- Frame of a 300 mm digital caliper, with the fixed outside and inside jaws. Datum: x = 0 outside measuring face, y = 0 centre line, z = 0 back.
- Slider travels 305 mm, guided on z = 0, y = −8 and y = 8; keeper strips sit at z = 4.05, beyond y = ±6.7.
- Moving outside jaw: face from y = −24 to −69. Moving inside jaw: behind z = 0, face at x = −8.3 when closed, tip at y = 34.
- Slider's step face: x = −17 when closed, up to y = 13.
- Scale strip 12.5 x 1 mm, x = −16.5 to 364.5, top at z = 4.3, bedded in adhesive.
- Depth rod 3 x 1.9 mm slides on the centre line, z = 0 to 1.9; tip at x = 365 when closed.
- End stop behind: M1.6 screws at (362, ±4).
- Drive roller wedges on the lower edge's corners, 4 mm apart at y = −7.6.
- 20 N at y = −57 without lasting bend; bores from 10 mm; coolant.
- 8,000 a year.

420 stainless resists coolant and hardens for wear. The blank is laser-cut, milled and tapped soft, hardened, then ground wherever it guides or gauges.

The scale's channel is 12.8 mm wide and 0.9 mm deep, which leaves 0.2 mm under the strip for adhesive. The rod's groove is 3.175 x 2.1 mm, for 0.09 mm of play each side. Between the two stays a 1 mm web. Strength is ample: 20 N at 57 mm gives about 8 N/mm² in the 16 x 4 mm section.

Reliefs of 0.6 mm at the roots of the jaws let the wheel run off the measuring faces. Below y = −57 the outside face narrows to a 0.8 mm land for grooves. The inside jaw has a 0.25 mm land; with an equal one beside it, a 10 mm bore reads only 0.013 mm small. Chamfers of 0.4 mm along the edges give the roller its corners at y = −7.6.

The model, in CadQuery:

```python
"""Beam."""

import cadquery as cq

BEAM_END, BEAM_W, BEAM_T = 365, 16, 4
EDGE = BEAM_W / 2
STEP_X = -17  # step faces of beam and slider
SHOULDER = 13  # half height of the beam's head and of the slider
JAW_TIP, JAW_FACE, JAW_NOSE, JAW_BEVEL = -69, -24, 5.3, -57
INSIDE_X, INSIDE_TIP, INSIDE_FACE, INSIDE_NOSE, INSIDE_BEVEL = -8.3, 34, 21, 4, 17
RELIEF, ROOT_R = 0.6, 0.5
BEVEL, LAND = 35, 0.8
KNIFE = 0.25  # land of each inside jaw; the two lie side by side in a bore
BREAK, BREAK_X = 0.4, 0.3  # chamfers along the beam, and where they start
CHANNEL_W, CHANNEL_D = 12.8, 0.9  # seat of the scale strip
GROOVE_W, GROOVE_D = 3.175, 2.1  # way of the depth rod
SET_BACK = 0.5  # scale and end stop stay behind the ground step and depth faces
SCREW_D = 1.6
STOP_L = 5
STOP_Y = 4
STOP_X = BEAM_END - SET_BACK - STOP_L / 2


def plate(corners):
    """A flat plate through (x, y) corners; a third number rounds that corner."""
    body = cq.Workplane("XY").polyline([c[:2] for c in corners]).close().extrude(BEAM_T)
    for x, y, r in (c for c in corners if len(c) == 3):
        body = body.edges("|Z").edges(cq.selectors.NearestToPointSelector((x, y, BEAM_T / 2))).fillet(r)
    return body


def bevel(x, y, z, lean):
    """What the wheel takes off a jaw's tip, from y outward, beside the edge at x, z."""
    return (
        cq.Workplane("XY")
        .box(20, 20, 10, centered=(True, True, False))
        .rotate((0, 0, 0), (0, 1, 0), lean)
        .translate((x, y + (10 if y > 0 else -10), z))
    )


neck = INSIDE_X + RELIEF
beam = plate([
    (STEP_X, SHOULDER),
    (STEP_X, -SHOULDER),
    (-JAW_NOSE, JAW_TIP + JAW_NOSE),
    (0, JAW_TIP),
    (0, JAW_FACE),
    (-RELIEF, JAW_FACE + RELIEF, ROOT_R),
    (-RELIEF, -EDGE, ROOT_R),
    (BEAM_END, -EDGE),
    (BEAM_END, EDGE),
    (-RELIEF, EDGE, ROOT_R),
    (-RELIEF, SHOULDER, 5),
    (INSIDE_X + INSIDE_NOSE, INSIDE_TIP - INSIDE_NOSE),
    (INSIDE_X, INSIDE_TIP),
    (INSIDE_X, INSIDE_FACE),
    (neck, INSIDE_FACE - RELIEF, ROOT_R),
    (neck, INSIDE_BEVEL + RELIEF, ROOT_R),
    (INSIDE_X, INSIDE_BEVEL),
    (INSIDE_X, SHOULDER, ROOT_R),
])

channel = (
    cq.Workplane("XY", origin=(0, 0, BEAM_T - CHANNEL_D))
    .box(2 * BEAM_END, CHANNEL_W, CHANNEL_D, centered=(True, True, False))
)
groove = cq.Workplane("XY").box(2 * BEAM_END, GROOVE_W, GROOVE_D, centered=(True, True, False))
breaks = (
    cq.Workplane("YZ", origin=(BREAK_X, 0, BEAM_T / 2))
    .rarray(BEAM_W, BEAM_T, 2, 2)
    .polygon(4, 2 * BREAK)
    .extrude(BEAM_END)
)
screws = (
    cq.Workplane("XY")
    .pushPoints([(STOP_X, -STOP_Y), (STOP_X, STOP_Y)])
    .circle(SCREW_D / 2)
    .extrude(BEAM_T)
)

result = (
    beam.cut(channel)
    .cut(groove)
    .cut(bevel(0, JAW_BEVEL, LAND, BEVEL))
    .cut(bevel(INSIDE_X, INSIDE_BEVEL, KNIFE, -BEVEL))
    .cut(breaks)
    .cut(screws)
)
```
